In a toy's gearbox, the first wheel takes the drive round a corner, from an upright motor to axles that lie across the body. It runs loose on a fixed 2 mm steel axle between two bosses, 4.3 mm across. Call the point where the motor's axis crosses the axle zero: the bosses end at -4.35 and +6.4 mm. The motor's pinion has 9 teeth of module 0.5, is 5.7 mm across its tips and 3.55 mm at the roots, and spans radii from 4.9 to 9.5 mm. The next wheel, 28 teeth and 15 mm across, lies 9.65 mm away between -1.2 and +0.8 mm; its own boss, also 4.3 mm, ends at -1.3 mm. The same wheel carries a 10-tooth pinion, 6.2 mm across, from +0.8 to +6.3 mm. Ratios are 26:9 in and 2.8:1 out. The torque reaches 3.5 mN m at about 2,000 rpm, in grease. 100,000 are needed yearly.

Two sets of teeth have to turn together, so I make them one acetal moulding: a disc with 26 crown teeth and a 10-tooth spur pinion on the same axis.

The disc goes on the negative side, its back at -4.25 mm, because on the positive side it would cut 0.75 mm into the next wheel's pinion. It is 14.6 mm across, which passes that wheel's boss by 0.2 mm. The crown teeth are 1.1 mm high and only 0.9 mm long, and their roots widen outward with the pitch. Their tips end at -1.95 mm, 0.75 mm short of the next wheel.

The pinion is shifted outward by 0.3 of the module, which suits the 9.65 mm centres and leaves 0.98 mm round the bore. It ends at +1.1 mm; from there a plain 3.9 mm hub runs on to the other boss. The 2.1 mm bore is 10.55 mm long and keeps the disc from wobbling, with 0.2 mm of end play. Three gate dimples in the disc's back lie outside the boss.

CAD program (build123d, mm):

```python
"""Crown gear."""

import math
from build123d import *

DRAFT = 1  # degrees, the lean of a pin where none is given
SHAFT_HOLE = 2.1
LEAD_IN = 0.3
Z = Vector(0, 0, 1)
CUT = Mode.SUBTRACT
MODULE, SHIFT, BACKLASH = 0.5, 0.3, 0.08
MOTOR_TEETH = 9
CROWN_TEETH = 26
PINION_TEETH = 10
GEAR_HUB = 3.9
PINION_END = 1.1  # where the hub begins
GATE_DIMPLE = (1.3, 0.3)
GATE_RING = 4.7
CROWN_ROOT, CROWN_T = -MODULE * (MOTOR_TEETH / 2 + SHIFT + 1.3), 1.2
GEAR_X = 6.3


def spot(way, u, v, h):
    """The point at height h on the axis "x" (u, v = y, z), "y" (x, z) or "z" (x, y)."""
    return Vector({"x": (h, u, v), "y": (u, h, v), "z": (u, v, h)}[way])


def ring(way, h, outline):
    """A section of a sculpted body; h: one height, or one a point."""
    heights = h if isinstance(h, (list, tuple)) else [h] * len(outline)
    return [spot(way, p[0], p[1], k) for p, k in zip(outline, heights, strict=True)]


def pin(at, way, d, length, lean=DRAFT):
    """A round pin, d across where it starts; it narrows as it goes (widens, if lean is negative)."""
    start = Plane(Vector(at), z_dir=way)
    return Solid.make_cone(d / 2, d / 2 - length * math.tan(math.radians(lean)), length, start) if lean else Solid.make_cylinder(d / 2, length, start)


def turned(profile, at=(0, 0, 0), way=Z):
    """A profile (r, height) turned about an axis."""
    return Solid.revolve(Face(Wire.make_polygon([(r, 0, h) for r, h in profile])), 360, Axis.Z).moved(Plane(Vector(at), z_dir=way).location)


def bore(at, way, d, length, mouth=LEAD_IN, far=None):
    """A hole with a lead-in at its mouth; "far" is the chamfer at the other end of one that goes through."""
    r = d / 2
    end = [(r, length), (0, length)] if far is None else [(r, length - far), (r + far + 0.2, length + 0.2), (0, length + 0.2)]
    return turned([(0, -0.2), (r + mouth + 0.2, -0.2), (r, mouth), *end], at, way)


def toward(at, reach, degrees):
    return at[0] + reach * math.cos(math.radians(degrees)), at[1] + reach * math.sin(math.radians(degrees))


def gate_dimples(radius, face, way=1):
    d, deep = GATE_DIMPLE
    return [pin((*toward((0, 0), radius, 120 * k), face - way * deep), Z * way, d, deep + 0.1, -10) for k in range(3)]


def teeth(count, shift, a, b):
    """Involute teeth of 20 degrees from height a to b."""
    pitch, slope = MODULE * count / 2, math.radians(20)
    base, tip, root = pitch * math.cos(slope), pitch + MODULE * (1 + shift - (count < 12) * 0.1), pitch - MODULE * (1.25 - shift)
    involute = lambda r: math.tan(t := math.acos(min(base / r, 1))) - t
    half = lambda r: (MODULE * (math.pi / 2 + 2 * shift * math.tan(slope)) - BACKLASH) / 2 / pitch + involute(pitch) - involute(r)
    low, edges = max(base, root), []
    for k in range(count):
        at = lambda r, s, k=k: Vector(r * math.cos(t := k * math.tau / count + s * half(r)), r * math.sin(t), a)
        flank = [low, (low + tip) / 2, tip]
        edges += [Edge.make_three_point_arc(*[at(r, -1) for r in flank]), Edge.make_line(at(tip, -1), at(tip, 1)), Edge.make_three_point_arc(*[at(r, 1) for r in flank[::-1]]),
                  Edge.make_line(at(root, 1), at(root, -1, k + 1))] + [Edge.make_line(at(root, s), at(low, s)) for s in (1, -1) if low > root]
    return Solid.extrude(Face(Wire(edges)), Z * (b - a))


def hub_on(low, way):
    """The dimples in the top (1) or bottom (-1) face, the hub on the other side, and the bore from the height "low" up, on the wheel in hand."""
    end, face = (low, GEAR_X)[::way]
    add(turned([(0, PINION_END), (GEAR_HUB / 2, PINION_END), (GEAR_HUB / 2 - 0.12, end), (0, end)]))
    add([bore((0, 0, low), Z, SHAFT_HOLE, GEAR_X - low, far=LEAD_IN), *gate_dimples(GATE_RING, face, way)], mode=CUT)


pitch, root = MODULE * CROWN_TEETH / 2, CROWN_ROOT
with BuildPart() as part:
    add(pin((0, 0, root - CROWN_T), Z, 2 * pitch + 1.6, CROWN_T, 0))
    tooth = Solid.make_loft([Wire.make_polygon(ring("x", r, [(-w, root - 0.1), (w, root - 0.1), (t, root + 1.1), (-t, root + 1.1)])) for r, w, t in ((pitch - 0.2, 0.44, 0.14), (pitch + 0.7, 0.52, 0.08))], ruled=True)
    add([tooth.rotate(Axis.Z, k * 360 / CROWN_TEETH) for k in range(CROWN_TEETH)])
    add(teeth(PINION_TEETH, SHIFT, root, PINION_END))
    hub_on(root - CROWN_T, -1)

result = part.part
```
